Each wing of a small drone needs a rib 90 mm out from its root to hold the thin skins in shape; with two wings and 200 aircraft, that is 400 a year. Take x aft from the root's leading edge and z up from the chord line. At x = 67 the skins, less a thin bond line, leave room from z = -4.0 to +13.9 mm, and they follow the given wing section elsewhere. A 12 mm carbon spar passes at x = 67, z = 3.9. With temperature the skins move along it by up to 0.3 mm, and it must not hold them back. A strip inside the leading edge ends at x = 10.5, and a rear spar starts at x = 171.7. The aileron's hinge tape, 0.3 mm thick, is bonded under the upper skin from x = 170.8 aft. A servo lead with a 4.2 × 7 mm connector passes near x = 100, z = 3.6. A hard pull-up puts about 7 N of air load on the rib.

With only 7 N to carry, the rib is a matter of shape and weight. Birch plywood of 1.5 mm is stiff for its mass, bonds well to the skins and can be laser-cut to the exact section without tooling.

The outline fills the space from the leading-edge strip to 0.1 mm short of the rear spar, about 161 mm. At full height, its upper rear corner would run 0.8 mm under the hinge tape and leave no room for the tape's 0.3 mm, so that corner has a step 1.2 mm long and 0.5 mm deep. The spar's hole is 12.2 mm, so the rib slides on the tube when the skins grow. The thinnest place is under that hole, where about 1.8 mm of wood remains; above it there are 3.9 mm.

Behind the spar, a slot of 40 × 5.5 mm passes the lead and lets its connector through flat. Ahead of the spar, three round holes lighten the rib. Each is sized to leave about 2.5 mm above and below, so that the edges bonded to the skins stay continuous.

CAD program (FreeCAD, mm):

```python
"""Rib A, drawn flat: x as in the brief, y up from the chord line (the brief's z), thickness along z."""

import math
import FreeCAD as App
import Part
from FreeCAD import Vector

BOND = 0.18  # bond line on a shell's free inner face
ROOT_CHORD = 218
EDGE_SWEEP = 3.3
WING = [*[(s, front, ROOT_CHORD - s * math.tan(math.radians(EDGE_SWEEP))) for s, front in ((-20, 0), (180, 4), (365, 8), (535, 18), (615, 29))],
        (660, 42, 178), (700, 58, 173), (725, 77, 168), (737, 100, 164), (742, 132, 160)]
UPPER_FOIL = [(0, 0), (0.004, 0.007), (0.015, 0.0155), (0.04, 0.028), (0.08, 0.041), (0.15, 0.056), (0.24, 0.067), (0.34, 0.07), (0.46, 0.066), (0.6, 0.054), (0.74, 0.037), (0.87, 0.0185), (1, 0)]
LOWER_FOIL = [(0, 0), (0.004, 0.005), (0.015, 0.0095), (0.04, 0.0145), (0.08, 0.0185), (0.15, 0.022), (0.24, 0.023), (0.34, 0.022), (0.46, 0.019), (0.6, 0.014), (0.74, 0.009), (0.87, 0.0045), (1, 0)]
SKIN_WALL, WING_EDGE = 0.8, 0.7
SPAR_X, SPAR_Z, SPAR_D, SPAR_BORE, SPAR_SPAN = 67, 3.9, 12, 10, (-78, 400)
TIP_SPAR = (360, 570)
RIB_SPANS, RIB_T, RIB_PLAY = (90, 175, 275, 370, 465, 560, 650), 1.5, 0.2  # the ribs slide on the spar as the skins grow and shrink
RIB_HOLES, RIB_CAP = (22, 36, 50), 2.5  # x of the lightening holes, and what they leave above and below
NOSE_LAP = 7
ROOT_Z = 3.6
WING_PLUG_X = 108
AILERON_CHORD = 36
REAR_SPAR = (-5, -1)
TAPE_STEP = (1.2, 0.5)  # length, depth: room for the aileron's hinge tape at the upper rear corner


def tan(angle):
    return math.tan(math.radians(angle))


def polar(radius, angle):
    return radius * math.cos(math.radians(angle)), radius * math.sin(math.radians(angle))


def blend(rows, x):
    """The row at x, on curves that pass through the given rows and never overshoot them."""
    k = min(max(sum(r[0] <= x for r in rows) - 1, 0), len(rows) - 2)

    def rate(i):
        return [(v - u) / (rows[i + 1][0] - rows[i][0]) for u, v in zip(rows[i], rows[i + 1])]

    def slope(i):
        if i in (0, len(rows) - 1):
            return rate(max(i - 1, 0))
        return [2 * p * q / (p + q) if p * q > 0 else 0 for p, q in zip(rate(i - 1), rate(i))]

    h = rows[k + 1][0] - rows[k][0]
    t = (x - rows[k][0]) / h
    return [(1 + 2 * t) * (1 - t) ** 2 * a + t * (1 - t) ** 2 * h * p + t * t * (3 - 2 * t) * b + t * t * (t - 1) * h * q
            for a, b, p, q in zip(rows[k], rows[k + 1], slope(k), slope(k + 1))]


def foil(rows, s, table, edge, depth=0, reach=1):
    """(x, height) along one face of an aerofoil from its nose, at a depth below the skin, over a share of the chord."""
    _, front, back = blend(rows, s)
    chord, roots = back - front, [(math.sqrt(u), v) for u, v in table]
    sweep = min(math.hypot(1, (blend(rows, s + 0.1)[1] - front) / 0.1), 7)

    def outer(x):
        u = max(x - front, 0) / chord
        return blend(roots, math.sqrt(u))[1] * chord + edge * u

    def inner(x):
        return min(outer(x - dx * sweep) - dz for dx, dz in (polar(depth, angle) for angle in range(0, 91, 6)))

    nose, tail = front + 1.3 * depth * sweep, front + reach * chord - depth
    return [(x, max(inner(x), 0.1 * outer(x)) if u else 0) for u, x in ((u, nose + u * (tail - nose)) for u, _ in table)]


def hinge_x(s):
    return ROOT_CHORD - s * tan(EDGE_SWEEP) - AILERON_CHORD


def spline(points):
    curve = Part.BSplineCurve()
    curve.interpolate(points)
    return curve.toShape()


def through(edges):
    """A cutter with the given outline, from 1 below the rib to 1 above it."""
    face = Part.Face(Part.Wire(edges))
    return face.translated(Vector(0, 0, -1)).extrude(Vector(0, 0, RIB_T + 2))


def drill(x, y, radius):
    return Part.makeCylinder(radius, RIB_T + 2, Vector(x, y, -1))


s = RIB_SPANS[0]

end = hinge_x(s + RIB_T) + REAR_SPAR[0] - 0.1
top, bottom = (foil(WING, s + RIB_T, table, WING_EDGE, SKIN_WALL + BOND) for table in (UPPER_FOIL, LOWER_FOIL))

upper = [Vector(x, z, 0) for x, z in top[2:]]
lower = [Vector(x, -z, 0) for x, z in bottom[2:]]
outline = Part.Wire([
    spline(upper),
    Part.makeLine(upper[-1], lower[-1]),
    spline(lower),
    Part.makeLine(lower[0], upper[0]),
])
rib = Part.Face(outline).extrude(Vector(0, 0, RIB_T))

start = top[0][0] + NOSE_LAP
rib = rib.common(Part.makeBox(end - start, 40, RIB_T + 2, Vector(start, -20, -1)))

length, depth = TAPE_STEP
corners = [Vector(x, blend(top, x)[1] - depth, 0) for x in (end - length, end + 1)]
corners += [Vector(end + 1, 10, 0), Vector(end - length, 10, 0)]
cuts = [through(Part.makePolygon(corners + corners[:1]).Edges)]

if s < TIP_SPAR[1]:
    cuts.append(drill(SPAR_X, SPAR_Z, ((SPAR_D if s < SPAR_SPAN[1] else SPAR_BORE) + RIB_PLAY) / 2))

# cable way
x, r = WING_PLUG_X - 5, 5.5 / 2
left, right = x - 40 / 2 + r, x + 40 / 2 - r
low, high = ROOT_Z - r, ROOT_Z + r
cuts.append(through([
    Part.makeLine(Vector(left, low, 0), Vector(right, low, 0)),
    Part.Arc(Vector(right, low, 0), Vector(right + r, ROOT_Z, 0), Vector(right, high, 0)).toShape(),
    Part.makeLine(Vector(right, high, 0), Vector(left, high, 0)),
    Part.Arc(Vector(left, high, 0), Vector(left - r, ROOT_Z, 0), Vector(left, low, 0)).toShape(),
]))

for x in (x for x in RIB_HOLES if x > top[0][0] + 2 * NOSE_LAP):
    high, low = blend(top, x)[1], -blend(bottom, x)[1]
    cuts.append(drill(x, (high + low) / 2, math.floor(high - low - 2 * RIB_CAP) / 2))

for cutter in cuts:
    rib = rib.cut(cutter)

result = rib
Part.show(result)
```
